The lower half of a battery case for a small vehicle; 1,000 a year. Origin: middle of the pack, on the deck it stands on.

- Contents: seven welded cells, 14.5 mm in diameter and 50.3 mm long, lying along x. Four lie side by side below, with their 1.2 mm high caps towards +x, and three rest in the valleys above. They weigh about 200 g.
- Deck: grooves along x at y = -22.5 and +7.5 mm, 4 mm round, 3 mm at the mouth and 3.2 mm deep. Between y = -15 and 0 mm the deck lies 0.2 mm lower and is partly open. The pack slides in from the side and must hold by itself.
- The upper half meets this part 15 mm above the deck, follows its outline, and is joined for good. It has to be located while that happens. A controller, a charger and a camera's mast, about 250 g together, partly rest on the upper half.
- Across x, gears leave 80 mm of room.
- Faulty cells may give off gas.
- Metal links lie across the cells' end faces.

Four cells need 58 mm side by side. Walls of 0.9 mm leave 58.6 mm inside a 60.4 mm square, which stays well within the 80 mm between the gears. The pack and what rests on it weigh just under 5 N. On 214 mm² of wall section that is about 0.02 N/mm², so thin ABS walls and a 1.3 mm floor suffice. ABS also welds well to an upper half of the same plastic.

The cells are shorter than the box, so ribs from the end walls stop the lower four. On the cap side the ribs reach further in and meet the cell's shoulder. They end 3.5 mm below the cells' middles, clear of the links.

Eight tabs inside the walls stand 1.5 mm above the rim and centre the upper half for joining. A 1.5 mm hole in the floor lets gas out. About half of it lies over the lower strip of the deck, so the deck does not close it.

Four short rails below, 4.08 mm wide, grip in the deck's grooves and slide along x. The tray is injection moulded, and two slides form the rails.

CAD program (CadQuery, mm):

```python
"""Battery tray. Its rim lies at z = 0, and its underside, which stands on the deck, at z = -15."""

import math
import cadquery as cq

GRID = 15
HALF = GRID / 2
GROOVE = 4
GROOVE_MID = 2.1
STUD_H, NECK = 3, 2.9
GRIP = 0.08  # a stud is this much wider than its groove; both are gauged to 0.02
TONGUE_L = 5
DRAFT = 0.6
PACK_W = 60.4
PACK_WALL = 0.9
PACK_FLOOR = 1.3
PACK_R = 3
CELL_D = 14.5
CELL_L = 50.3
CELL_CAP = 1.2
CELLS = 7
PACK_VENT = 1.5
PACK_TONGUES = [(3 * HALF, -3 * HALF), (3 * HALF, HALF)]


def drafted(width, radius, depth):
    """A rounded square box that narrows from z = 0 downward."""
    outline = cq.Sketch().rect(width, width).vertices().fillet(radius)
    return cq.Workplane("YX").placeSketch(outline).extrude(depth, taper=DRAFT)


def post(x, y, foot, tip):
    """A rib between two pairs of limits, which narrows from the level of its foot to that of its tip."""
    return (
        cq.Workplane("XY", origin=(sum(x) / 2, sum(y) / 2, foot))
        .rect(abs(x[1] - x[0]), abs(y[1] - y[0]))
        .extrude(tip - foot, taper=DRAFT)
    )


def tongue():
    """A short rail that grips in a groove."""
    r = (GROOVE + GRIP) / 2
    waist = GROOVE_MID - math.sqrt(r**2 - (NECK / 2) ** 2)
    top = math.sqrt(r**2 - (STUD_H - GROOVE_MID) ** 2)
    underside = cq.Plane(origin=(0, 0, -GRID), xDir=(0, -1, 0), normal=(1, 0, 0))
    return (
        cq.Workplane(underside)
        .moveTo(-NECK / 2, 0)
        .lineTo(-NECK / 2, waist)
        .threePointArc((-r, GROOVE_MID), (-top, STUD_H))
        .lineTo(top, STUD_H)
        .threePointArc((r, GROOVE_MID), (NECK / 2, waist))
        .lineTo(NECK / 2, 0)
        .close()
        .extrude(TONGUE_L / 2, both=True)
    )


def cell_places():
    """(y, z) of the cells, in the order in which they are linked: four below, three above."""
    low = PACK_FLOOR - GRID + CELL_D / 2
    return [((k - (CELLS - 1) / 2) * CELL_D / 2, low + k % 2 * CELL_D * math.sin(math.radians(60))) for k in range(CELLS)]


def pack_tabs():
    """They stand inside the tray's walls, clear of the cells, and set the lid for the weld."""
    x = PACK_W / 2 - PACK_WALL - 0.1
    spans = [(0, (y - 2, y + 2)) for y in (-CELL_D, CELL_D)] + [(90, (side * (CELL_L / 2 + 0.3), side * (CELL_L / 2 + 1.9))) for side in (-1, 1)]
    return [post((side * outer, side * (x - 1.2)), ys, 1 - GRID, tip).rotate((0, 0, 0), (0, 0, 1), turn)
            for side in (-1, 1) for turn, ys in spans for outer, tip in ((x + 0.12, 1.5), (x + 0.6, 0))]


def make_battery_tray():
    ends = {-1: CELL_L / 2 + 0.25, 1: CELL_L / 2 - CELL_CAP + 0.25}
    tray = drafted(PACK_W, PACK_R, GRID).cut(
        drafted(PACK_W - 2 * PACK_WALL, PACK_R - PACK_WALL, GRID - PACK_FLOOR)
    )
    for tab in pack_tabs():
        tray = tray.union(tab)
    # the cells' gas leaves here
    tray = tray.cut(cq.Workplane("XY", origin=(0, 0, -GRID)).circle(PACK_VENT / 2).extrude(PACK_FLOOR))
    for y, z in cell_places()[::2]:  # end stops of the lower cells
        for side, end in ends.items():
            tray = tray.union(post((side * end, side * (PACK_W / 2 - 0.6)), (y - 0.6, y + 0.6), 1 - GRID, z - 3.5))
    for x, y in PACK_TONGUES:
        for side in (-1, 1):
            tray = tray.union(tongue().translate((side * x, y, 0)))
    return tray


result = make_battery_tray()
```
